A toilet auger needs a rigid guide that the user holds in one hand while a turning cable is pushed through it into the bowl's outlet. Measured down from its top rim, a 7 mm rod and the stiff joint at its tip, 13.1 mm across, reach 642 mm at full stroke, and neither can go round a bend; beyond them runs a 9.5 mm cable that shouldn't be bent tighter than a 50 mm radius. The guide then turns the cable by 60 to 70° and carries it at least 100 mm further, into an outlet that passes a 38 mm ball, with a soft cover about 2 mm thick over the foot. The cable's 22 mm head must not be able to enter, and the user may lean on the foot with 50 N along the straight run. It gets wet inside and out; 30,000 are needed a year.

The stiff joint fixes the straight run: it reaches 642 mm, so the bend begins at 644 mm. I use welded tube of galvanised strip, DX51D, because the zinc then covers the bore too, where water stays, except along the weld.

At 19.05 mm outside with a 0.9 mm wall, the bore is 17.25 mm. That clears the joint by 4.1 mm on the diameter, so grit doesn't jam it, and still keeps the 22 mm head out.

The bend is 65° on a 57 mm radius. That is gentle enough for the cable and, at three tube diameters, for bending so thin a wall over a mandrel. The leg of 113 mm gives the outlet its reach and the bender a straight to clamp.

The foot ends 135 mm off the run's axis, so 50 N bends the tube with 6,750 N mm. On a section modulus of 222 mm³ that is 30 MPa, which is low for this steel. Both ends are cut square and deburred.

The model, in CadQuery:

```python
"""Guide tube. The origin is on the axis where the bend begins; +Y points up the run, to the top rim at y = 644."""

import math

import cadquery as cq

TUBE_D, RUN, BEND_R, BEND_ANGLE, LEG = 19.05, 644, 57, 65, 113
TUBE_WALL = 0.9
d = TUBE_D
wall = TUBE_WALL
run = RUN
leg = LEG


def bend_point(angle):
    """Point on the bend after turning through angle degrees."""
    a = math.radians(angle)
    return (BEND_R * (math.cos(a) - 1), -BEND_R * math.sin(a))


path = (
    cq.Workplane("XY")
    .moveTo(0, run)
    .lineTo(0, 0)
    .threePointArc(bend_point(BEND_ANGLE / 2), bend_point(BEND_ANGLE))
    .polarLine(leg, -90 - BEND_ANGLE)
)

result = (
    cq.Workplane("XZ", origin=(0, run, 0))
    .circle(d / 2)
    .circle(d / 2 - wall)
    .sweep(path)
)
```
